A small cabinet door of about 0.5 kg hangs on two upright pins, 60,000 of them a year. The pin stays in the door and turns in the frame through 180 degrees.

Measure along the axis from the end of the door's barrel that faces the frame:
- door barrel, bore 4.2: from 0 to 14
- pocket behind it, 5.5 wide and open to the front: from 14 to 20
- frame knuckle, bore 5.2: from −0.5 to −12.5
- free channel beyond the knuckle, 5.5 wide, open to the front and at its outer end: from −12.5 to −24.5.

Door and frame are ABS. The door's weight presses each pin sideways with only about 2 N. The pin goes in by hand through the knuckle, must not work loose, and must come out again by hand when the door is taken off.

Acetal runs dry on ABS and bends without cracking, so one moulded pin can be bearing and snap.

The journal is 5 across and 24 long, and turns in the 5.2 bore over the knuckle's full length. Its outer 11.5 mm stand beyond the knuckle as a grip. A slot through it avoids a thick core. It ends in a shoulder against the door's barrel. From there a 4 mm shank runs 14.25 to two barbs, which spread to 5 in the pocket and hold the pin with about 0.4 mm of play.

A slit 1.6 wide and 11 deep splits the tip. Each prong closes about 0.5 mm over 8 mm to pass the 4.2 bore. Its section is a segment of a circle, with the outer face 0.7 mm from the neutral axis: 3 x 0.7 x 0.5 / 8.3² = 1.5% strain. The tip is cut to 2.8 thick by two flats. Without them the barbs would also stand out across the direction in which the prongs close, and closing the prongs could not bring them inside the bore.

Bare fingertips cannot pinch the barbs: the pocket leaves only 0.25 mm beside each barb and 1 mm beside the tip. Nothing keys the round shank in its 4.2 bore, so the pin may also turn in the door and carry the slit out of reach. The barbs therefore slope behind as well, and a straight pull on the grip frees them at any angle.

A prong (E = 2700 MPa, I = 0.32 mm⁴) closes with 3 x 2700 x 0.32 x 0.5 / 8.3³ = 2.3 N. The slope is 40°, and the corners left by the flats meet the bore as if at 45°. With friction of 0.3 the pull is 2 x 2.3 x 1.3 / 0.7 = 8.5 N. That takes a pinch of 8.5 / (2 x 0.3) = 14 N on the grip, which fingertips manage: the frame's face falls away beyond the knuckle and leaves nearly 9 mm of the pin standing clear. In use, friction drags the pin along its axis with at most 0.3 x 2 = 0.6 N, so it does not work loose.

The mould parts through the axis, so it needs no slides.

The part in OpenSCAD (millimetres):

```openscad
// Hinge pin.

$fn = 96;

// wall thicknesses
WALL = 2;
THIN = 1.6;
RIB = 1.2;
WEB = 0.6;
PLAY = 0.25;
KNUCKLE_L = 12;
JOURNAL_D = 5;
JOURNAL_L = 24;  // the end beyond the knuckle is the grip
PIN_D = 4;
PIN_TIP = 3;
PIN_FLATS = 2.8;
PIN_SLIT_L = 11;
BARREL_L = KNUCKLE_L + WALL;
PIN_L = BARREL_L + PLAY;  // from shoulder to barb

tip = PIN_L + PIN_TIP;

// Slot along y, l long overall and w wide
module slot(l, w) {
    hull()
        for (way = [1, -1])
            translate([0, way * (l - w) / 2])
                circle(d = w);
}

module pin() {
    difference() {
        // The journal turns in the frame's knuckle; the split tip snaps out behind the door's barrel, and a pull on the journal's end frees it
        rotate([-90, 0, 0])
            rotate_extrude()
                polygon([
                    [0, -JOURNAL_L],
                    [JOURNAL_D / 2, -JOURNAL_L],
                    [JOURNAL_D / 2, 0],
                    [PIN_D / 2, 0],
                    [PIN_D / 2, PIN_L],
                    [JOURNAL_D / 2, PIN_L + WEB],  // barbs slope behind too, to let go under a pull
                    [PIN_D / 2 - PLAY, tip],
                    [0, tip]
                ]);

        // A slit in the tip, a core through the journal, and flats that let the barbs pass the bore
        linear_extrude(2 * JOURNAL_D, center = true) {
            translate([0, tip])
                slot(2 * PIN_SLIT_L, THIN);
            translate([0, -JOURNAL_L / 2])
                slot(JOURNAL_L - 2 * WALL, RIB);
        }
        for (way = [1, -1])
            translate([0, tip, way * (JOURNAL_D + PIN_FLATS / 2) / 2])
                cube([2 * JOURNAL_D, 2 * PIN_TIP, JOURNAL_D - PIN_FLATS / 2], center = true);
    }
}

pin();
```
